- Job: carry a rotor of a folding quadcopter; 50,000 a year.
- Datum: hinge axis, upright; x along the arm to the rotor at 96 mm; z = 0 under the closed arm. It folds 120° toward -y.
- Hinge: 3 mm pin; fixed 11 mm seat at z 2.8. From above come a spring (7.3 mm across, seated at z 4) and a 7.4 mm disc with keys 1.6 wide, 9 mm tip to tip.
- The body covers the root above z 13.5, out to x 10 on the +y flank and 21 on the other. Below z 2.4 it reaches x 22 when folded.
- Motor: 11 g, base at z 9, three M1.6 holes on a 12 mm circle, 5.1 mm spigot. Thrust 1.7 N, torque 0.017 N m.
- Five wires, up to 1 mm thick, run inside and enter round the hinge on the -y side.
- A 1.1 mm cover closes the underside, with 1.7 mm thread-forming screws at x 33 and 73, in wells that rise to z 7.5. Under the rotor it holds a lamp, also a landing foot, whose board's top is at z 2.9.

Wires must be laid in and a lamp fitted from below, so the arm is an ABS channel, moulded open downward. Cementing the cover on makes it a closed tube, far stiffer in twist than the channel.

The beam is 9 mm wide and 15.5 high, with 1.1 mm walls. Thrust bends its root with 1.7 × 96 = 163 N mm.

Near the hinge the height drops to z 2.8 to 13.2, with a slanted step that follows the body's edge. The knuckle is 11.2 mm across. It holds the spring round a collar, and two slots key the disc to the arm. A quarter-round hood on the -y side leads the wires past it, and ribs box in the neck above them.

The motor's seat is a 1.4 mm plate with a 5.2 mm hole that centres the spigot. Six ribs come down to the lamp's board and back it when the craft lands. A slot, 23 x 2.6 mm, opens the top.

The model, in CadQuery:

```python
"""Rear left arm."""

import math
import cadquery as cq

DRAFT = 1
RIB_DRAFT = 0.7
LEAST_DRAFT = 0.55
RIB = 1
PLAY = 0.1
LEAD_IN = 0.3
PILOT = 1.35
BOSS_D = 3.6
M16_HOLE = 1.8
THIN_BOARD = 0.8
SHUT_OFF = 3.5
SEAM_REAR = 21
REAR_HINGE = (29, 44.5, 7.5)
ARM_LENGTH = 96
ARM_HALF, ARM_HEIGHT, ARM_WALL, COVER = 4.5, 15.5, 1.1, 1.1
SEAT_R, SEAT_HEIGHT, SEAT_BLEND, SEAT_PLATE = 10.1, 9, 10, 1.4
REAR_ARM = dict(neck=(2.8, SEAM_REAR - 0.3 - REAR_HINGE[2]), step=(17, 26), heel=25, heel_lean=30, slot=(43, 66))
SLOT_W = 2.6
COVER_SCREWS, COVER_WELL = (33, 73), 7.5
NECK_RIBS, WIRE_WAY, HOOD_R = (9.4, 12.8), 3.6, 8.6  # the wires run under the ribs, then under a hood round the knuckle
LAMP_RIBS = (35, 90, 145, -35, -90, -145)  # back the lamp all round, as it is a foot
KNUCKLE_D, KNUCKLE_BORE, KNUCKLE_FLOOR, COLLAR_D, COLLAR_H = 11.2, 7.6, -9.5, 5.2, 4.8  # the collar bears on the pin, inside the spring
PIN_D = 3
PIN_PLAY = 0.15
KEY_W = 1.6
KEY_R = 4.5
MOTOR_PCD = 12
MOTOR_SCREWS = (0, 120, 240)


def tan(degrees):
    return math.tan(math.radians(degrees))


def polar(radius, degrees):
    return radius * math.cos(math.radians(degrees)), radius * math.sin(math.radians(degrees))


def grown(corners, by):
    """The corners (x, y, radius) of an outline, moved outward."""
    spots = [cq.Vector(c[0], c[1], 0) for c in corners]
    hand = math.copysign(1, sum(a.cross(b).z for a, b in zip(spots, spots[1:] + spots[:1])))
    out = []
    for before, here, after, corner in zip(spots[-1:] + spots, spots, spots[1:] + spots[:1], corners):
        u, v = (here - before).normalized(), (after - here).normalized()
        moved = here + cq.Vector(u.y + v.y, -u.x - v.x, 0) * (hand * by / (1 + u.dot(v)))
        radius = corner[2] if len(corner) > 2 else 0
        out.append((moved.x, moved.y, radius and max(radius + by * hand * math.copysign(1, u.cross(v).z), 0.3)))
    return out


def outline(corners, z=0, grow=0):
    """A closed wire of lines and corner arcs."""
    corners = grown(corners, grow)
    spots, ends = [cq.Vector(c[0], c[1], z) for c in corners], []
    for before, here, after, (_, _, radius) in zip(spots[-1:] + spots, spots, spots[1:] + spots[:1], corners):
        if not radius:
            ends.append((here,))
            continue
        u, v = (before - here).normalized(), (after - here).normalized()
        half = u.getAngle(v) / 2
        run = radius / math.tan(half)
        ends.append((here + u * run, here + (u + v).normalized() * (radius / math.sin(half) - radius), here + v * run))
    edges = []
    for corner, following in zip(ends, ends[1:] + ends[:1]):
        if len(corner) == 3:
            edges.append(cq.Edge.makeThreePointArc(*corner))
        if (corner[-1] - following[0]).Length > 1e-6:
            edges.append(cq.Edge.makeLine(corner[-1], following[0]))
    return cq.Wire.assembleEdges(edges)


def prism(corners, z0, z1, draft=0, grow=0, on="XY"):
    """The outline at z0, drawn to z1 and narrowing by the draft on its way."""
    base = outline(corners, z0, grow)
    if draft:
        solid = cq.Solid.makeLoft([base, outline(corners, z1, grow - abs(z1 - z0) * tan(draft))], True)
    else:
        solid = cq.Solid.extrudeLinear(base, [], cq.Vector(0, 0, z1 - z0))
    return cq.Workplane(obj=solid.moved(cq.Location(cq.Plane.named(on))))


def block(x0, x1, y0, y1, z0, z1, draft):
    """A rectangular block, narrowing from z0 toward z1."""
    length, width, less = x1 - x0, y1 - y0, 2 * abs(z1 - z0) * tan(draft)
    return (
        cq.Workplane("XY", origin=((x0 + x1) / 2, (y0 + y1) / 2, z0))
        .rect(length, width)
        .workplane(offset=z1 - z0)
        .rect(length - less, width - less)
        .loft(ruled=True)
    )


def post(x, y, d, z0, z1, draft=0):
    """A round pin of diameter d at z0, narrowing toward z1."""
    height = abs(z1 - z0)
    foot, way = cq.Vector(x, y, z0), cq.Vector(0, 0, math.copysign(1, z1 - z0))
    if draft:
        return cq.Workplane(obj=cq.Solid.makeCone(d / 2, d / 2 - height * tan(draft), height, foot, way))
    return cq.Workplane(obj=cq.Solid.makeCylinder(d / 2, height, foot, way))


def mouth(x, y, d, z, way):
    """The lead-in of a bore that opens at z, upward (1) or downward (-1)."""
    return post(x, y, d + 4 * LEAD_IN, z + way * LEAD_IN, z - way * 1.5 * LEAD_IN, 45)


def seams(body, these, those):
    """The edges in which faces of the first kind meet faces of the second; a kind is told by a face's normal and middle."""
    first, second = (
        [edge for face in body.faces().vals() if kind(face.normalAt(), face.Center()) for edge in face.Edges()]
        for kind in (these, those)
    )
    return body.edges().filter(
        lambda edge: any(edge.isSame(other) for other in first) and any(edge.isSame(other) for other in second)
    )


def arm_plan(start):
    """The beam from x = start, blending into the round seat."""
    lean = 40
    step = (180 + 2 * lean) / 3
    blend = ARM_LENGTH - SEAT_R * math.sin(math.radians(lean)) - (SEAT_R * math.cos(math.radians(lean)) - ARM_HALF) / tan(lean)
    rim = [polar(SEAT_R / math.cos(math.radians(step / 2)), k * step) for k in (-1, 0, 1)]
    return [(start, -ARM_HALF), (blend, -ARM_HALF, SEAT_BLEND), *((ARM_LENGTH + x, y, SEAT_R) for x, y in rim), (blend, ARM_HALF, SEAT_BLEND), (start, ARM_HALF)]


def arm_skin(arm, inset=0.0):
    """The beam with its neck and seat, or with an inset the room in it."""
    top, neck, (near, far) = ARM_HEIGHT - inset, arm["neck"][1] - inset, arm["step"]
    seat = SEAT_HEIGHT - inset * SEAT_PLATE / ARM_WALL
    foot = COVER - bool(inset)
    side = [
        (-5, -5),
        (115, -5),
        (115, seat),
        (ARM_LENGTH - 12.4 - inset * 0.6, seat, 1.5 + inset),
        (ARM_LENGTH - 15.6 - inset * 0.6, top, 2.5 - inset),
        (-5, top),
    ]
    slant = (far - near) / (2 * ARM_HALF)
    edge = [((near + far) / 2 + slant * y + inset * 0.6 - 1, y) for y in (-8, 8)]
    skin = (
        prism(arm_plan(-inset), foot, ARM_HEIGHT + 1, DRAFT, bool(inset) * tan(DRAFT) - inset)
        .intersect(prism(side, -12, 12, on="XZ"))
        .cut(prism([(-9, -8), *edge, (-9, 8)], neck, ARM_HEIGHT + 2, -25))
    )
    if inset:  # where the flanks meet the top
        skin = seams(skin, lambda way, _: way.z > 0.1, lambda way, at: abs(way.z) < 0.1 and at.x > inset).fillet(inset / 2)
    return skin


def wire_hood(bottom, inset=0.0):
    """The quarter ring that leads the wires round the knuckle, or with an inset the way under it."""
    foot, top = bottom - inset, bottom + WIRE_WAY + ARM_WALL * (not inset)
    quarter = block(-inset, 12, 0 if inset else ARM_HALF - 0.8, 12, foot, top, DRAFT if inset else SHUT_OFF)
    return post(0, 0, 2 * (HOOD_R - inset), foot, top, DRAFT).intersect(quarter)


def arm_body(arm):
    bottom, top = arm["neck"]
    floor = top + 0.3 + KNUCKLE_FLOOR
    body = (
        arm_skin(arm)
        .cut(arm_skin(arm, ARM_WALL))
        .cut(block(-9, arm["heel"] - 1, -8, 8, bottom, -1, -arm["heel_lean"]))
    )
    for side in (1, -1):  # the beam's bevelled edges
        bevel = (
            cq.Workplane("YZ", origin=(10, 0, 0))
            .polyline([
                (side * (ARM_HALF - 1.2), ARM_HEIGHT + 0.5),
                (side * (ARM_HALF + 0.5), ARM_HEIGHT + 0.5),
                (side * (ARM_HALF + 0.5), ARM_HEIGHT - 1.2),
            ])
            .close()
            .extrude(ARM_LENGTH - 12 - 10)
        )
        body = body.cut(bevel)

    core = post(0, 0, KNUCKLE_D + 0.1, bottom, top - 0.5, -DRAFT)
    body = (
        body.union(post(0, 0, KNUCKLE_D, bottom, top, DRAFT))  # the knuckle is drafted both ways
        .union(core.intersect(arm_skin(arm, ARM_WALL / 2)))
        .union(wire_hood(bottom))
        .cut(wire_hood(bottom, RIB).cut(core))
    )
    for x in COVER_SCREWS:
        body = body.union(post(x, 0, BOSS_D - 0.2, COVER_WELL, ARM_HEIGHT - 0.5, -RIB_DRAFT))

    over, inner, end = bottom + WIRE_WAY, ARM_HALF - 0.8, NECK_RIBS[-1] + 1.2  # the neck is boxed in above its wires
    body = body.union(block(3, end, -inner, -1.9, bottom, top - 0.5, -RIB_DRAFT))
    body = body.union(block(3, end, 2, inner, over, top - 0.5, -RIB_DRAFT))
    for x in NECK_RIBS:
        body = body.union(block(x, x + 1.2, -3, 3, over, top - 0.5, -RIB_DRAFT))

    # ribs that hold the lamp board down
    rib = block(7.4, SEAT_R - 0.6, -0.5, 0.5, COVER + RIB + THIN_BOARD + PLAY / 2, SEAT_HEIGHT - 0.5, -RIB_DRAFT)
    for turn in LAMP_RIBS:
        body = body.union(rib.rotate((0, 0, 0), (0, 0, 1), turn).translate((ARM_LENGTH, 0, 0)))

    spring_room = post(0, 0, KNUCKLE_BORE, floor, top + 1, -LEAST_DRAFT).cut(
        post(0, 0, COLLAR_D, floor, floor + COLLAR_H, RIB_DRAFT)
    )
    near, far = arm["slot"]
    slot = (
        cq.Workplane("XY", origin=((near + far) / 2, 0, ARM_HEIGHT - 2))
        .slot2D(far - near, SLOT_W)
        .extrude(3)
    )
    body = (
        body.cut(spring_room)
        .cut(mouth(0, 0, KNUCKLE_BORE, top, 1))
        .cut(post(0, 0, PIN_D + PIN_PLAY, 0, floor))
        .cut(post(0, 0, PIN_D + PIN_PLAY, floor - 0.5, top, -LEAST_DRAFT))
        .cut(mouth(0, 0, PIN_D + PIN_PLAY, bottom, -1))
        .cut(block(-KEY_R - PLAY, KEY_R + PLAY, -KEY_W / 2 - PLAY, KEY_W / 2 + PLAY, floor + COLLAR_H + PLAY, top + 1, -LEAST_DRAFT))
        .cut(slot)
    )
    for x in COVER_SCREWS:
        body = body.cut(post(x, 0, PILOT + 0.06, COVER_WELL - 1, ARM_HEIGHT - ARM_WALL - 0.4, LEAST_DRAFT))

    seat, depth = cq.Workplane("XY", origin=(ARM_LENGTH, 0, SEAT_HEIGHT)), SEAT_PLATE + 0.5
    screws = [polar(MOTOR_PCD / 2, turn) for turn in MOTOR_SCREWS]
    return (
        body.cut(seat.circle(2.6).extrude(-depth))  # pilots the motor's base
        .cut(seat.pushPoints(screws).circle(M16_HOLE / 2).extrude(-depth))
        .cut(seat.pushPoints([(-6.6, 0)]).circle(1.4).extrude(-depth))  # for the phase wires
    )


result = arm_body(REAR_ARM).mirror("XZ")
```
